- Function: the axle on which a robot's wrist cage tilts. It is fixed to the cage's printed nylon side and turns in two bearings held by the forearm.
- Datum: the cage's seat; heights along the tilt axis.
- Cage: seat 40 mm wide, in a round recess 50.6 mm across and 0.5 mm deep, with a 14.1 mm centring hole and six M3 threads in two rows of three. Rows are 31 mm apart, threads 13 mm.
- The forearm's fixed bearing housing begins at 3 mm, level with the first bearing.
- Bearings: 15 mm bore, 5 wide, from 3 to 8 mm and from 11.5 to 16.5 mm, with a loose spacer between their inner rings.
- An end cap with a 9.95 mm plug, 2 long, and an M4 screw clamps the inner rings.
- Peak load: 7 N m, tipping the axle across the rows.
- Make 20 a year.

Between cage and fixed housing there are only 3 mm. A separate axle would need its own fastening in that height, so axle and flange are one piece, turned from aluminium 6061-T6.

The flange is 2.5 mm thick, leaving 0.5 mm of air, and its six M3 heads are countersunk flush. It is 50 mm across, with flats milled to the seat's 40 mm. This spreads the moment over the nylon: 7 / 0.031 / 3 = 75 N a screw. Beside the axle's shoulder the flange bends mostly over the shoulder's own width. Each row pulls with 226 N, 6.75 mm from the shoulder: 226 x 6.75 / (17.5 x 2.5² / 6) = 84 MPa, under a third of the alloy's yield of 276 MPa.

A 17.5 mm shoulder meets the first inner ring. The axle is 15.01 mm, a light press in the bearings, and sees 7,000 / 331 = 21 MPa at its root. It ends 0.3 mm below the second bearing, so the cap clamps the rings and not the axle. A 10 mm socket centres the cap's plug, above an M4 thread 9 mm deep.

CAD program (CadQuery, mm):

```python
"""Pivot flange. The tilt axle, in one piece with the flange that spreads its moment over the cage's side.
z runs along the tilt axis from the wrist's centre; the cage's seat lies at z = 32."""

import cadquery as cq

M3_CLEAR = 3.4
PITCHES, TAP_ROOM = {2: 0.4, 3: 0.5, 4: 0.7, 5: 0.8, 6: 1, 8: 1.25}, 2.5  # blind threads are drilled so much deeper
M3_SINK = 6.72
LEAD_IN = 0.4
PLAY = 0.3
CAGE_HALF = 20
BEARING_BORE = 15
BEARING_W = 5
SHOULDER_D = 17.5
PIN_D = BEARING_BORE + 0.01
PIN_THREAD = 9
PIN_SCREW = 4
TILT_BEARINGS = (35, 43.5)
TILT_TOP = TILT_BEARINGS[1] + BEARING_W
PIVOT_D, PIVOT_THICK, PIVOT_PILOT, PIVOT_PILOT_LONG = 50, 2.5, 14, 1.5  # the flange of the tilt axle
PIVOT_SEAT = 32
PIVOT_TOP = PIVOT_SEAT + PIVOT_THICK
AXLE_TOP = TILT_TOP - PLAY
AXLE_SOCKET = 10
AXLE_SOCKET_DEEP = 2
SEAT_X = 15.5
SEAT_Y = 13
PIVOT_SCREWS = [(s * SEAT_X, k * SEAT_Y) for s in (1, -1) for k in (-1, 0, 1)]

flange = (
    cq.Workplane("XY", origin=(0, 0, PIVOT_SEAT))
    .circle(PIVOT_D / 2)
    .extrude(PIVOT_THICK)
    .intersect(cq.Workplane("XY").box(2 * CAGE_HALF, 2 * PIVOT_D, 2 * PIVOT_TOP))
)

axle = (
    flange.faces(">Z").workplane()
    .circle(SHOULDER_D / 2)
    .extrude(TILT_BEARINGS[0] - PIVOT_TOP)
    .faces(">Z").workplane()
    .circle(PIN_D / 2)
    .extrude(AXLE_TOP - TILT_BEARINGS[0])
    .faces(">Z").chamfer(LEAD_IN)
    .faces("<Z").workplane()
    .circle(PIVOT_PILOT / 2)
    .extrude(PIVOT_PILOT_LONG)
    .faces("<Z").chamfer(LEAD_IN)
)

result = (
    axle.faces(">Z").workplane()
    .hole(AXLE_SOCKET, AXLE_SOCKET_DEEP)
    .faces(">Z").edges(cq.selectors.RadiusNthSelector(0)).chamfer(LEAD_IN)
    .faces(">Z").workplane(offset=-AXLE_SOCKET_DEEP)
    .hole(PIN_SCREW, PIN_THREAD)
    .faces(">Z").workplane(offset=-AXLE_SOCKET_DEEP)
    .hole(PIN_SCREW - PITCHES[PIN_SCREW], PIN_THREAD + TAP_ROOM)
    .copyWorkplane(cq.Workplane("XY", origin=(0, 0, PIVOT_TOP)))
    .pushPoints(PIVOT_SCREWS)
    .cskHole(M3_CLEAR, M3_SINK, 90)
)
```
